In a compact actuator, a crossed-roller bearing and a ring gear sit one behind the other in an aluminium hub. Your part clamps both and closes the grease space behind them.

Distances run forward from the hub's open end.

- Hub: internal thread M43.5 × 0.5, from 0 to 3.8 mm.
- Ring gear: its rear face lies at 3.5 mm, from 38 to 43 mm in diameter.
- Keys: three round ones, 2.5 mm in diameter, keep the ring gear from turning. They lie in slots that run out through the hub's thread, with their rear ends at 3.9 mm.
- Bond: bearing and ring gear are steel, 12.6 mm long together, and sit in the hub with a retaining compound that lets go under a puller.
- Planets: they turn inside the ring gear, with rear faces at 3.75 mm, and reach out to 40 mm diameter.
- Carrier: 32.5 mm across, turns through the middle of your part at up to 310 rpm.
- Motor rotor: spins 2 mm behind the hub's end.

The bearing sees 8.9 N·m of tilting moment and 100 N of thrust. Its outer ring, with a mean shoulder radius of 19.5 mm, must stay seated. The part has to come off for service. We make 1,000 actuators a year.

To keep the bearing on its shoulder, the clamp must exceed 2 × 8,890 / 19.5 + 100 = about 1,010 N. A ring nut in the hub's own thread gives that evenly all round, with no room needed for screws. Tightened to 8 N·m before the compound sets, it presses with about 1,450 N at a friction of 0.12. Three drops of medium thread locker, each on 5 mm of the thread's length round the nut, keep it from unscrewing toward the rotor. At 10 MPa they hold with 3 × 5 × 2.7 × 10 × 21.6 = about 9 N·m, which the spanner can break. Locker all round would hold with nearly 80 N·m and could cost the spanner's holes.

That clamp holds only while the hub is cool. At 50 K above assembly temperature, the aluminium outgrows the clamped steel by 12.6 × 0.000012 × 50 = about 0.0075 mm, while hub, rings and nut give only about 0.005 mm under 1,450 N. The compound round the bearing must then hold it alone. Moment and thrust pull at most 7.5 N on each millimetre of its rim, which is under 2 MPa over the 4.3 mm of bonded width. The warm seat also grows 41 × 0.000012 × 50 = about 0.025 mm wider than the steel ring, more than the 0.02 mm of play that the compound fills, and so pulls on the bond from the side. Use a grade that still bears 4 MPa in that state. Its data sheet can't show this, so try it before the first batch: a ring bonded into a hub without the nut, and warmed by 50 K, must withstand a rearward push of 4 × π × 41 × 4.3 = about 2,200 N.

The nut is 3.5 mm high and ends flush with the hub, well clear of the rotor. Its front face clears the planets by 0.25 mm. The 33.1 mm bore leaves a 0.3 mm gap round the carrier, narrow enough to hold grease back without rubbing.

Four holes for a pin spanner, 2.5 mm in diameter and 2 mm deep, lie on a 38 mm circle in the rear face. They don't break through to the gears.

I turn it from 6061-T6, which expands with the hub. Clamping face and thread are cut in one chucking, so the face presses squarely.

The model, in CadQuery:

```python
"""Bearing cap. A ring nut in the hub: it clamps the ring gear and the output bearing's outer ring, shuts in the keys and closes the gear room round the carrier.

z = 0 is the actuator's mounting face and +z points forward; the hub's open end, from which the brief measures, lies at Z_HUB."""

import cadquery as cq

EDGE = 0.3  # broken edges and lead-ins
Z_HUB = -16.6
OUTPUT_BEARING = (30, 32.5, 37, 41, 5)  # RAU3005; its crossed rollers alone take the output's radial load, thrust and tilting moment
FLANGE_GAP = 0.3
POST_OUTER_D = OUTPUT_BEARING[1]
Z_CAP = -13.1
CAP_M = 43.5
CAP_EDGE = 0.4
CAP_BORE_D = POST_OUTER_D + 2 * FLANGE_GAP
SPANNER_CIRCLE_D, SPANNER_COUNT, SPANNER_D, SPANNER_DEPTH = 38, 4, 2.5, 2  # holes for a pin spanner


cap = (
    cq.Workplane("XY", origin=(0, 0, Z_HUB))
    .circle(CAP_M / 2)
    .circle(CAP_BORE_D / 2)
    .extrude(Z_CAP - Z_HUB)
    .edges("%CIRCLE")
    .edges(cq.selectors.RadiusNthSelector(-1))
    .chamfer(CAP_EDGE)
    .faces("<Z")
    .edges(cq.selectors.RadiusNthSelector(0))
    .chamfer(EDGE)
    .faces("<Z")
    .workplane(origin=(0, 0, Z_HUB))
    .polarArray(SPANNER_CIRCLE_D / 2, 0, 360, SPANNER_COUNT)
    .hole(SPANNER_D, SPANNER_DEPTH)
)

result = cap
```
